- The crank of a yarn winder turns this gear, and it drives two smaller ones: the spool's pinion and the gear that moves the yarn guide.
- Datum: z = 0 at the axis of the crank's cross pin; z toward the cover.
- Crank: ø6 rod; cross pin ø2 fitted (2.4 free), 14 mm long.
- Pinion: 15 teeth at 37 mm centres. Guide's gear: 14 teeth at 36.5 mm. Both module 1, 20°, profile shift +0.3. The spool must turn nearly four times per crank turn.
- The guide's gear also has bevel teeth, 7.2 mm in radius, from z = −3.5 forward. Each gear can shift 0.3 mm toward the other.
- Thrust: a washer at z = 7; a housing face at z = −3.8.
- Room: ø65.
- Torque: 2,150 N·mm at worst, either way.
- It slides into mesh endwise, out of sight. Greased; 50,000 a year.

At 37 mm centres with a 15-tooth pinion, module 1 leaves 59 teeth, a step-up of 3.93. A shift of −0.3 matches the mates' +0.3 and keeps both centre distances standard. The gear is ø60.4, moulded in acetal.

- **Teeth:** 2,150/29.5 = 73 N on 6 mm of width gives about 73/(6 × 0.35) = 35 MPa at the root.
- **Chamfer:** the tips reach within 6.3 mm of the guide gear's axis, inside the 7.2 mm of its bevel teeth. The 0.5 mm gap between them is less than the 0.6 mm of end play, so a 2 mm chamfer cuts the front corners back. It also leads the teeth into mesh.
- **Cross pin:** it lies in a trough 2.4 mm wide, level with the web, and holds the gear on the rod. Its two arms press with 214 N each on 3.9 × 2 mm, or 27 MPa.
- **Web:** 2 mm, with pockets on both sides to keep the section even.

The model, in CadQuery:

```python
"""Drive gear."""

from math import acos, copysign, cos, pi, radians, sin, tan
import cadquery as cq

root_r = 0.6
draft = 1
play = 0.25
snug = 0.05
spur_m = 1
drive_teeth = 59
pressure = radians(20)
shift = 0.3
backlash = 0.2
gear_x = -19
drive_w = 6
web = 2
gear_rim = 3.5
drive_chamfer = 2  # keeps the drive gear's teeth off the heels of the lay gear's bevel teeth
drive_hub = (-22.5, -12)
rod_d = 6
cross_d = 2
cross_free = 2.4
cross_l = 14
slope = tan(radians(draft))


def boss(d, tip, root):
    """A round boss along z, d across at its tip and drafted toward its root."""
    height = abs(root - tip)
    cone = cq.Solid.makeCone(
        d / 2, d / 2 + height * slope, height, cq.Vector(0, 0, tip), cq.Vector(0, 0, root - tip)
    )
    return cq.Workplane(obj=cone)


def post(body, d, tip, root):
    """A boss that grows out of a wall, with a fillet round its root."""
    corner = cq.selectors.BoxSelector((-d, -d, root - 0.1), (d, d, root + 0.1), boundingbox=True)
    return body.union(boss(d, tip, root + copysign(root_r, root - tip))).edges(corner).fillet(root_r)


def pocket(body, d, floor, mouth):
    """A moulded hollow with a fillet round its floor."""
    return body.cut(boss(d, floor, mouth).edges(cq.selectors.RadiusNthSelector(0)).fillet(root_r))


def tooth_gap(teeth, module, shifted, widened):
    """A tooth gap centred on +x, with involute flanks and a round root; widened: its share of the backlash."""
    pitch_r = module * teeth / 2
    flank = []
    for depth in (-1.1, -0.8, -0.5, -0.1, 0.4, 0.9, 1.4):
        r = pitch_r + (shifted + depth) * module
        roll = acos(min(1, pitch_r * cos(pressure) / r))
        half = (pi / 2 - 2 * shifted * tan(pressure) + widened / module) / teeth
        half += tan(roll) - roll - tan(pressure) + pressure
        flank.append((r * cos(half), r * sin(half)))
    other = [(x, -y) for x, y in flank]
    return (
        cq.Workplane("XY", origin=(0, 0, -drive_w))
        .spline(flank)
        .lineTo(*other[-1])
        .spline(other[-2::-1], includeCurrent=True)
        .threePointArc((pitch_r + (shifted - 1.4) * module, 0), flank[0])
        .close()
        .extrude(2 * drive_w)
    )


front, back = (x - gear_x for x in drive_hub)
floor = cross_d / 2 + snug

gear = (
    cq.Workplane("XY")
    .circle(spur_m * (drive_teeth / 2 + 1 - shift))
    .extrude(drive_w / 2, both=True)
    .faces("<Z")
    .edges()
    .chamfer(drive_chamfer)  # leads the teeth into mesh as the cover closes
)
gap = tooth_gap(drive_teeth, spur_m, -shift, backlash / 2).val()
gaps = (
    cq.Workplane("XY")
    .polarArray(0, 0, 360, drive_teeth)
    .eachpoint(lambda loc: gap.moved(loc), True)
)
gear = gear.cut(gaps)

for side, end in ((-1, front), (1, back)):
    gear = pocket(
        gear, spur_m * (drive_teeth - 2 * shift) - 2 * gear_rim, side * web / 2, side * drive_w / 2
    )
    gear = post(gear, rod_d + 2 * web, end, side * web / 2)

# the cross pin lies on the floor of a trough, in the plane of the web, and keeps the gear on the crank
for end, w in ((front, cross_free + 2 * web), (floor + web, cross_free + 2 * web), (back, web)):
    rib = (
        cq.Workplane(cq.Plane(origin=(0, 0, 0), xDir=(1, 0, 0), normal=(0, 0, end)))
        .slot2D(cross_l + w, w)
        .extrude(abs(end), taper=draft)
    )
    gear = gear.union(rib)
trough = (
    cq.Workplane("XY", origin=(0, 0, front))
    .slot2D(cross_l + cross_free, cross_free)
    .extrude(floor - front)
)
bore = cq.Workplane("XY", origin=(0, 0, front)).circle((rod_d + play / 2) / 2).extrude(back - front)

result = gear.cut(trough).cut(bore)
```
